On a gearbox's output shaft, a lip seal and the customer's coupling both need something to work against, and the shaft itself is too thin there. The journal is 35.02 across. Measured from the middle of the box, a bearing cone's face is at 73 and the coupling's hub must stop at 87, on a flat face clearly larger than the 32 mm shaft end. A screw in the shaft's end pulls the hub up hard.

The seal has a 45 mm lip and fills 77.25 to 84.25. It is pushed on from outside, after your part is in place, and must not be cut on the way. The shaft turns at 1,500 rpm in hot oil with dust outside. Each box has two such places, which comes to 1,200 a year.

A lip rubbing at 3.5 m/s with dust about wears a groove in soft steel, so this is 100Cr6, parted from tube, hardened and ground. The track is plunge ground, so it carries no spiral that could pump oil.

It is a plain ring, 14 long to fill the space from 73 to 87, with a 35 bore that presses on to the journal with 0.02 of grip. Sealant in that fit stops oil creeping underneath.

The outside is 45 for the lip. From 84.4, just beyond the seal, it falls at 25 degrees to 42.6, and the lip rides up this cone when the seal is driven in. What is left at the end is a flat face from about 35.6 to 42.6, and the hub stops there.

The model, in OpenSCAD:

```openscad
// Sleeve.

$fn = 96;
eps = 0.01;

BEARING_BORE = 35;
CONE_W = 17;
OUTPUT_CONE = 56;
TRACK_D = 45;
LEAD_IN = 25;  // the lips slide on to their tracks over a cone
OUTPUT_NOSE_D = 42.6;
END_L = 50;
OUTPUT_END = 137;
SLEEVE_START = OUTPUT_CONE + CONE_W;
SLEEVE_END = OUTPUT_END - END_L;
START_CHAMFER = 0.5;
BORE_END_CHAMFER = 0.3;

// Corners from a seal's track down its lead-in to the shoulder.
function lead_in(nose_d, shoulder) = [
    [TRACK_D / 2, shoulder - (TRACK_D - nose_d) / 2 / tan(LEAD_IN)],
    [nose_d / 2, shoulder]
];

rotate_extrude()
    polygon([
        [BEARING_BORE / 2, SLEEVE_START + START_CHAMFER],
        [BEARING_BORE / 2 + START_CHAMFER, SLEEVE_START],
        [TRACK_D / 2 - START_CHAMFER, SLEEVE_START],
        [TRACK_D / 2, SLEEVE_START + START_CHAMFER],
        each lead_in(OUTPUT_NOSE_D, SLEEVE_END),
        [BEARING_BORE / 2 + BORE_END_CHAMFER, SLEEVE_END],
        [BEARING_BORE / 2, SLEEVE_END - BORE_END_CHAMFER]
    ]);
```
